Each arm of a folding drone swings through 90 degrees on a 5 mm steel pin fixed in a fork 14 mm wide. The tongue between the fork's cheeks is 10 mm wide, rounded to 6.5 mm about the pin, with a 7 mm hole that needs a bearing surface from each side; each side must also locate a rubber friction washer of 7 x 12 x 1.5 mm, which should be squeezed to 1.25 mm against the cheek. If the arm's lock is slack at full thrust the pin can pull with 880 N on the pair, in dust and without regular greasing, and 1,200 pieces are needed a year.

The pin turns slowly and seldom, but in dust and with little grease, so I choose phosphor bronze, turned from rod and reamed. Half of 880 N on a 5 mm pin, over the bush's whole length of 6.55 mm, is 13 MPa, which is light for bronze.

The tongue leaves 2 mm to each cheek. The squeezed washer takes 1.25 mm, so the flange is 0.75 mm thick; at 12 mm across it backs the whole washer and stays within the tongue's round end. Beyond it a 7 mm spigot, 1 mm long, centres the washer and stops 0.25 mm short of the cheek, so the rubber and not the bronze does the braking.

The body is 7.03 mm for a press fit, with a lead-in at its end. Two bodies of 4.8 mm leave 0.4 mm between them inside the tongue. The bore is reamed to 5.05 mm before the bush goes in. Pressing it into the aluminium tongue closes the bore by about half of the 0.03 mm of interference, or 0.015 mm, which leaves a 5 mm pin about 0.035 mm of play: it still turns freely.

The model, in FreeCAD:

```python
"""Hinge bush."""

import FreeCAD as App
import Part
from FreeCAD import Vector

LEAD_IN = 0.4
PIN_D = 5
BUSH_D = 7
BUSH_FLANGE_D = 12
BUSH_FLANGE = 0.75
BUSH_SPIGOT = 1  # carries the friction washer
BUSH_L = 4.8
BUSH_PRESS = 0.03
BUSH_PLAY = 0.05


def half_section(profile):
    """The face that a turned piece is revolved from, of (radius, place along the axis) corners."""
    points = [Vector(r, 0, z) for r, z in profile]
    return Part.Face(Part.makePolygon(points + points[:1]))


BUSH_BORE, BUSH_SEAT_R, BUSH_END = PIN_D + BUSH_PLAY, (BUSH_D + BUSH_PRESS) / 2, -BUSH_FLANGE - BUSH_SPIGOT
BUSH_OUTSIDE = [(BUSH_D / 2 - 0.3, BUSH_L), (BUSH_SEAT_R, BUSH_L - LEAD_IN), (BUSH_SEAT_R, 0), (BUSH_FLANGE_D / 2, 0),
                (BUSH_FLANGE_D / 2, -BUSH_FLANGE), (BUSH_D / 2, -BUSH_FLANGE), (BUSH_D / 2, BUSH_END)]

section = half_section(BUSH_OUTSIDE + [(BUSH_BORE / 2, BUSH_END), (BUSH_BORE / 2, BUSH_L)])
bush = section.revolve(Vector(0, 0, 0), Vector(0, 0, 1), 360)

result = bush
Part.show(result)
```
